A soft pouch battery must not lie on a hard printed floor in a robot that drops off 40 mm steps. We want something between the two.

From the floor's centre: the pocket is 96.4 x 46.4, and the pack 96 x 46 x 22, with all its edges rounded to 2 mm. It weighs 230 g. Two hook-and-loop straps, 1 mm thick, run over it and under some of the leads; they pull it down and must keep their tension. Leads cross over the pack, 25.9 above the floor, and mustn't be pinched. It mustn't shift when the pack is changed. 20 a year.

The pack needs an even, springy bed. Closed-cell foam gives that and doesn't soak up water. It is bought self-adhesive and laser-cut, so it stays on the floor when the pack comes out.

I make it 92 x 42 mm, 2 mm inside the pack all round. The pack's edges are rounded to 2 mm, so this is the size of its flat underside, and foam beyond it would carry nothing. The corners are rounded to 2 mm.

It is 2 mm thick, which leaves 1.9 mm between the pack and the leads above, but only 0.9 mm where a lead crosses a strap. Where a strap laps over itself it is 2 mm thick and would touch a lead, so the lap must lie clear of them. The straps press the pack into it, and its spring takes up their slack.

CAD program (build123d, mm):

```python
"""Battery cushion."""

from build123d import *

BATTERY_L = 96
BATTERY_W = 46
CUSHION_T = 2
BOARD_HOLE = 3.2
DOWN = (Align.CENTER, Align.CENTER, Align.MAX)


def bore(d, depth, lead_in=0.0):
    """A round hole, down from each current location."""
    Cylinder(d / 2, depth, align=DOWN, mode=Mode.SUBTRACT)
    if lead_in:
        Cone(d / 2, d / 2 + lead_in, lead_in, align=DOWN, mode=Mode.SUBTRACT)


length = BATTERY_L - 4
width = BATTERY_W - 4
radius = 2
thickness = CUSHION_T
holes = ()

with BuildPart() as piece:
    with BuildSketch():
        RectangleRounded(length, width, radius)
    extrude(amount=thickness)
    if holes:
        with Locations(*[(x, y, thickness) for x, y in holes]):
            bore(BOARD_HOLE, thickness)

result = piece.part
```
